Two cross members stand 63 apart on a 3 mm steel floor, and carry a hand-driven racking gear. Datum: lead screw's axis (x = 0) and the floor's top (z = 0).

- Lead screw: flanged bush, 16 outside, at z = 18, in the front member; thrust up to 1.4 kN.
- Rack, 20 wide, z = 39 to 51, slides through both. Its pinion, 49 behind the rear member, lifts it, and so presses it up against that member with up to 0.9 kN.
- Two upright stays, 5 thick, at x = ±28.5, bring the same thrust back. In front they end in tenons from z = 13 to 23; at the rear they cross above z = 33.
- At z = 18 a 4 mm rod at x = -41 passes through the front member, and a stowed 14 mm bar at x = -95 through both.
- Cables in clips pass overhead at z = 58.
- The floor has three M5 threads for each member, at x = -72, -20 and 20, 15 behind its front face.

50,000 a year.

One blank serves both places, so it carries the openings for both: one die, and no way to mix them up. It is 3 mm S355, bent to an L, 149 wide and 56 high, with a 24 foot and three 5.5 holes for M5 screws.

The bush's seat is reamed after bending, because it sets the screw's line. Rod and bar only need clearance, 4.3 and 14.4.

The rack's window is 20.4 wide and its roof is only 0.1 above the rack. That roof keeps the teeth in mesh when the pinion lifts. It is 4.9 high over a 20.4 span: 0.9 kN gives at most 2.3 N m on 12 mm³, about 190 MPa, which is why I take S355.

For the stays there are two closed slots, which take the front tenons, and two slots open at the top, into which the stays drop at the rear. All are 5.2 wide for the 5 mm plate.

CAD program (build123d, mm):

```python
"""Screw bracket. Here z counts from the floor's underside, 3 below the brief's datum, and y from the bracket's front face."""

from functools import cache
from math import atan2, cos, degrees, radians, sin, tan
from build123d import *

def span(middle, size):
    return (middle - size / 2, middle + size / 2)


def inset(ends, by):
    return (ends[0] + by, ends[1] - by)


def polar(centre, radius, angle):
    return (centre[0] + radius * cos(radians(angle)), centre[1] + radius * sin(radians(angle)))


def heading(p, q):
    return degrees(atan2(q[1] - p[1], q[0] - p[0]))


O = (0, 0)
SIDES = (-1, 1)
PLATE = 3
BEND = 3
PLAY = 0.2
CLEAR = {3: 3.4, 4: 4.5, 5: 5.5, 6: 6.6, 8: 9, 10: 11}
SCREW_Z = 21
CRANK_X = -95
DIAL_X = -41
CRANK_D = 14
MODULE = 2
PINION_TEETH = 18
PINION_R = MODULE * PINION_TEETH / 2
CROSS_SHAFT = (243, 26)
PINION_FACE = 10
RACK_Z = CROSS_SHAFT[1] + PINION_R - MODULE
RACK_W = 2 * PINION_FACE
RACK_BAR = 12
BRACKET_SCREWS, BRACKET_TOP = [(x, 15) for x in (-72, -20, 20)], 59
STAY_X, STAY_T, STAY_TENON, STAY_LAP, STAY_ROOM = 28.5, 5, span(SCREW_Z, 10), 36, 0.5
CUT = Mode.SUBTRACT
AXES = {"x": (1, 0, 0), "y": (0, 1, 0), "z": (0, 0, 1)}


def point(axis, at, along):
    return {"x": (along, *at), "y": (at[0], along, at[1]), "z": (*at, along)}[axis]


def toward(axis, at, start, end):
    """A plane at start whose normal looks toward end."""
    return Plane(point(axis, at, start), x_dir=AXES["y" if axis == "x" else "x"], z_dir=Vector(AXES[axis]) * (end - start))


def block(x, y, z, mode=Mode.ADD):
    with Locations((sum(x) / 2, sum(y) / 2, sum(z) / 2)):
        Box(abs(x[1] - x[0]), abs(y[1] - y[0]), abs(z[1] - z[0]), mode=mode)


def rounds(axis, places, d, start, end, mode=Mode.ADD, draft=0):
    """Bosses or holes of diameter d at start; draft narrows them toward end."""
    length, foot = abs(end - start), (Align.CENTER, Align.CENTER, Align.MIN)
    with Locations([toward(axis, at, start, end).location for at in places]):
        if draft:
            Cone(d / 2, d / 2 - length * tan(radians(draft)), length, align=foot, mode=mode)
        else:
            Cylinder(d / 2, length, align=foot, mode=mode)


def holes(axis, places, d, start, end, draft=0):
    rounds(axis, places, d, start, end, CUT, draft)


def prism(sketch, axis, start, end, mode=Mode.ADD):
    plane = {"x": Plane.YZ, "y": Plane.XZ, "z": Plane.XY}[axis]
    extrude(Pos(point(axis, O, start)) * (plane * sketch), end - start, dir=AXES[axis], mode=mode)


def outline(*corners):
    """A polygon of corners (u, v), or (u, v, radius) where they are rounded."""
    if sum(p[0] * q[1] - q[0] * p[1] for p, q in zip(corners, corners[1:] + corners[:1])) < 0:
        corners = corners[::-1]
    with BuildSketch(mode=Mode.PRIVATE) as sketch:
        Polygon(*[c[:2] for c in corners], align=None)
        for corner in corners:
            if corner[2:]:
                fillet(sketch.vertices().sort_by_distance((*corner[:2], 0))[0], corner[2])
    return sketch.sketch


def folded(path, t=PLATE, radius=BEND):
    """The section of a sheet that lies to the left of path, with bends of that inside radius."""
    ways = [heading(p, q) for p, q in zip(path, path[1:])]
    near, far = [path[0]], [polar(path[0], t, ways[0] + 90)]
    for p, before, after in zip(path[1:], ways, ways[1:]):
        turn = (after - before + 180) % 360 - 180
        near.append((*p, radius + t * (turn > 0)))
        far.append((*polar(p, t / cos(radians(turn / 2)), before + turn / 2 + 90), radius + t * (turn < 0)))
    return outline(*near, path[-1], polar(path[-1], t, ways[-1] + 90), *far[::-1])


BUSHES = {10: (16, 8, 22), 12: (18, 8, 24), 16: (22, 16, 28), 20: (26, 15, 32)}


@cache
def make_screw_bracket():
    with BuildPart() as bracket:
        prism(folded([(0, BRACKET_TOP), (0, PLATE), (24, PLATE)]), "x", CRANK_X - 14, 40)
        for x, d in ((0, BUSHES[10][0]), (DIAL_X, 4.3), (CRANK_X, CRANK_D + 0.4)):
            holes("y", [(x, SCREW_Z)], d, 0, PLATE)
        block(span(0, RACK_W + 0.4), (0, PLATE), (RACK_Z - 1, RACK_Z + RACK_BAR + 0.1), CUT)
        for side in SIDES:
            for ends in (inset(STAY_TENON, -STAY_ROOM), (STAY_LAP, BRACKET_TOP)):
                block(span(side * STAY_X, STAY_T + PLAY), (0, PLATE), ends, CUT)
        holes("z", BRACKET_SCREWS, CLEAR[5], PLATE, 2 * PLATE)
    return bracket.part


result = make_screw_bracket()
```
